Background: the floor of a 20 mm long servo case holds a control board and lets four leads out. Sizes in mm; z from its underside, y from the output axis.

Requirements:
- Meet the case above at z=6.7, within 20.0×8.3 about y=5.85.
- Four Ø1.0 screws at x=±3.05, y=−3.05 and 14.75; heads Ø1.8×0.6 bear upward at z=0.9 and must not stand out below.
- Carry the board: 6.0 wide, 0.8 thick, underside z=5.7 at y=−2.45, falling 18° along +y, 11.2 long.
- Accept the upper case's four tongues, 0.9 square, inner faces x=±2.55, y=2.6 and 7.0, ending 0.1 above the board.
- Keep a Ø6.0 motor at y=11.75 from dropping; its lower end is z=1.3, and two tabs 0.6×1.0 at x=±1.0, y=10.25 reach down to z=1.0.
- Leads leave through the end at y=−4.15: three Ø0.85 abreast, one Ø1.2 above. A finger 2.7×0.85 at y=−3 ends at z=1.73, its saddle for the Ø1.2 at z=2.69, and must squeeze them by a fifth against a support at z=1.05; a 5 N tug must not get past it.
- Grease and damp air; 100,000 a year.

The leads decide the tool. Their outlet is a closed hole in an end wall, so the mould needs one slide; everything else draws straight out of a cup with 0.6° of draft. PA6 suits the grease and the screws' clamping.

The outlet is 0.1 mm larger than the leads and flares outward by 6°, so they slide through freely during assembly. The holding is done behind it: the finger presses the leads onto a ridge 0.15 mm high on the 0.9 mm floor, and a groove in the wall backs the finger against a tug.

Sloped ledges carry the board. Grooves in the side walls take the tongues with 0.06 mm of play and so locate the cover. Two rests end 0.05 mm below the motor.

The corners are notched 0.9 mm high, which leaves the screw heads 0.3 mm above the underside. The rim is 0.1 mm a side smaller than the case above, and its inner edge is chamfered to lead in motor and board.

The model, in build123d:

```python
"""Bottom cover."""

from collections import namedtuple
from build123d import *

CASE_L = 20.0
CASE_W = 8.3
CORNER_R, EDGE_R = 0.5, 0.25
WALL = 0.9
DRAFT = 0.6
MID_Y = (CASE_L - CASE_W) / 2
LOWER_SEAM = 6.7
ROOM_W, ROOM_L = CASE_W - 2 * WALL, CASE_L - 2 * WALL
LEAD_IN = 0.1
MOTOR_TOP = 13.3
RIB_T, RIB_Y, RIB_GAP = 0.8, 9.0, 4.2
COVER_STEP = 0.1
NOTCH, NOTCH_R, NOTCH_H, NOTCH_WALL = 2.4, 1.4, 0.9, 0.35
OUTLET_PLAY, OUTLET_FLARE = 0.1, 6
REST_X, REST_PLAY = 1.9, 0.05
CLAMP_W = 2.7
CLAMP_T = 0.85
CLAMP_Y = -3.0
RIDGE_T, RIDGE_H = 0.6, 0.15
RIDGE_TOP = WALL + RIDGE_H
SCREW_INSET = 1.1
SCREW_HOLE_D = 1.15
SCREW_PITCH = (CASE_W - 2 * SCREW_INSET, CASE_L - 2 * SCREW_INSET)
Stage = namedtuple("Stage", "module pressure_angle teeth shifts tips centre")
STAGES = [
    Stage(0.15, 20, (10, 40), (0.15, -0.15), (1.88, 6.18), 3.75),
    Stage(0.2, 20, (10, 30), (0.15, -0.15), (2.48, 6.26), 4.0),
    Stage(0.25, 20, (8, 24), (0.4, -0.4), (2.66, 6.26), 4.0),
    *[Stage(0.3, 25, (8, 19), (0.1, -0.26), (3.05, 6.04), 4.0)] * 2,
]
LONG_PIN_Y = STAGES[-1].centre
SHORT_PIN_Y = LONG_PIN_Y + STAGES[1].centre
MOTOR_Y = SHORT_PIN_Y + STAGES[0].centre
MOTOR_L = 12.0
BOARD_Y, BOARD_Z, BOARD_TILT = -2.45, 5.7, 18
BOARD_PLACE = Location((0, BOARD_Y, BOARD_Z), (-BOARD_TILT, 0, 0))
LEDGE_Y, TONGUE_Y, LEDGE_T, LEDGE_X = (0.0, 7.0), (2.6, 7.0), 0.9, 2.55
TONGUE_PLAY = 0.06
GROOVE_Z = 3.0
RIBBON_D = 0.85
GREEN_D = 1.2
RIBBON_Z, GREEN_Z = RIDGE_TOP + RIBBON_D / 2, RIDGE_TOP + RIBBON_D + GREEN_D / 2


def prism(sketch, z0, z1, draft=0, mode=Mode.ADD):
    """Extrudes a sketch from z0 to z1; with draft it narrows on the way."""
    extrude(Plane.XY.offset(z0) * sketch, amount=z1 - z0, taper=draft, mode=mode)


def discs(d, places=((0, 0),)):
    with BuildSketch() as sketch:
        with Locations(*places):
            Circle(d / 2)
    return sketch.sketch


def pads(w, l, places):
    with BuildSketch() as sketch:
        with Locations(*places):
            Rectangle(w, l)
    return sketch.sketch


def corners(pitch):
    """Four places, symmetric about the middle of the case."""
    return [(i * pitch[0] / 2, MID_Y + j * pitch[1] / 2) for i in (-1, 1) for j in (-1, 1)]


def case_outline(inset=0):
    with BuildSketch() as sketch:
        with Locations((0, MID_Y)):
            RectangleRounded(CASE_W - 2 * inset, CASE_L - 2 * inset, CORNER_R - inset)
    return sketch.sketch


def room(inset=0):
    """The case's inside, round-ended between the corner screws."""
    with BuildSketch() as sketch:
        with Locations((0, MID_Y)):
            SlotOverall(ROOM_L - 2 * inset, ROOM_W - 2 * inset, rotation=90)
    return sketch.sketch


def side_ribs(inner_x, outer_x, thickness, stations):
    return pads(outer_x - inner_x, thickness, [(side * (inner_x + outer_x) / 2, y) for side in (-1, 1) for y in stations])


def screw_holes(z0, z1):
    """The case screws' clearance holes, drafted from both ends."""
    for z in (z0, z1):
        prism(discs(SCREW_HOLE_D, corners(SCREW_PITCH)), z, (z0 + z1) / 2, DRAFT, Mode.SUBTRACT)


def outlet():
    """The opening for the ribbon and, above it, the green lead. They slide freely in it, and it flares outward."""
    with BuildPart() as opening:
        with BuildSketch(Plane.XZ.offset(CLAMP_T / 2 - CLAMP_Y - LEAD_IN)):
            with Locations((0, RIBBON_Z)):
                RectangleRounded(3 * RIBBON_D + OUTLET_PLAY, RIBBON_D + OUTLET_PLAY, EDGE_R)
            with Locations((0, GREEN_Z)):
                Circle((GREEN_D + OUTLET_PLAY) / 2)
                Rectangle(GREEN_D + OUTLET_PLAY, GREEN_D / 2 + LEAD_IN, align=(Align.CENTER, Align.MAX))
        extrude(amount=WALL, taper=-OUTLET_FLARE)
    return opening.part


def clamp_groove():
    """Guides the clamp's finger, and backs it against a pull on the leads."""
    with BuildPart() as groove:
        prism(pads(CLAMP_W + 3 * TONGUE_PLAY, CLAMP_T + 2 * TONGUE_PLAY, [(0, CLAMP_Y)]), LOWER_SEAM, WALL, DRAFT)
    return groove.part


with BuildPart() as cover:
    prism(case_outline(COVER_STEP), LOWER_SEAM, 0, DRAFT)
    # Corner notches for the screw heads
    with BuildSketch():
        with Locations(*corners((CASE_W, CASE_L))):
            RectangleRounded(2 * NOTCH, 2 * NOTCH, NOTCH_R)
    extrude(amount=NOTCH_H, mode=Mode.SUBTRACT)
    with BuildPart(mode=Mode.SUBTRACT):
        prism(room(COVER_STEP), LOWER_SEAM, WALL, DRAFT)
        with BuildSketch(Plane.XY.offset(WALL)):
            with Locations(*corners((CASE_W, CASE_L))):
                RectangleRounded(2 * (NOTCH + NOTCH_WALL), 2 * (NOTCH + NOTCH_WALL), NOTCH_R + NOTCH_WALL)
        extrude(amount=NOTCH_H + NOTCH_WALL - WALL, mode=Mode.SUBTRACT)
    prism(side_ribs(RIB_GAP / 2, CASE_W / 2 - WALL / 2, RIB_T, [RIB_Y]), WALL, LOWER_SEAM, DRAFT)
    # A lead-in round the rim for the motor and the board, and rests that keep the motor in its seat
    chamfer(cover.faces().sort_by(Axis.Z)[-1].inner_wires()[0].edges(), 1.5 * LEAD_IN)
    prism(side_ribs(REST_X, CASE_W / 2 - WALL / 2, RIB_T, [MOTOR_Y]), WALL, MOTOR_TOP - MOTOR_L - REST_PLAY)
    # Grooves for the middle case's tongues, and ledges that carry the board
    grooves = side_ribs(LEDGE_X, LEDGE_X + LEDGE_T + TONGUE_PLAY, LEDGE_T + 2 * TONGUE_PLAY, TONGUE_Y)
    prism(grooves, LOWER_SEAM, GROOVE_Z, DRAFT, Mode.SUBTRACT)
    with BuildPart():
        prism(side_ribs(LEDGE_X, CASE_W / 2 - WALL / 2, LEDGE_T, LEDGE_Y), WALL, LOWER_SEAM, DRAFT)
        split(bisect_by=Plane(BOARD_PLACE), keep=Keep.BOTTOM)
    # The clamp's groove and ridge
    add(clamp_groove(), mode=Mode.SUBTRACT)
    with BuildSketch(Plane.YZ):
        with Locations((CLAMP_Y, WALL)):
            Trapezoid(RIDGE_T, RIDGE_H, 45, align=(Align.CENTER, Align.MIN))
    extrude(amount=CLAMP_W / 2 + LEAD_IN, both=True)
    screw_holes(NOTCH_H, LOWER_SEAM)
    add(outlet(), mode=Mode.SUBTRACT)

result = cover.part
```
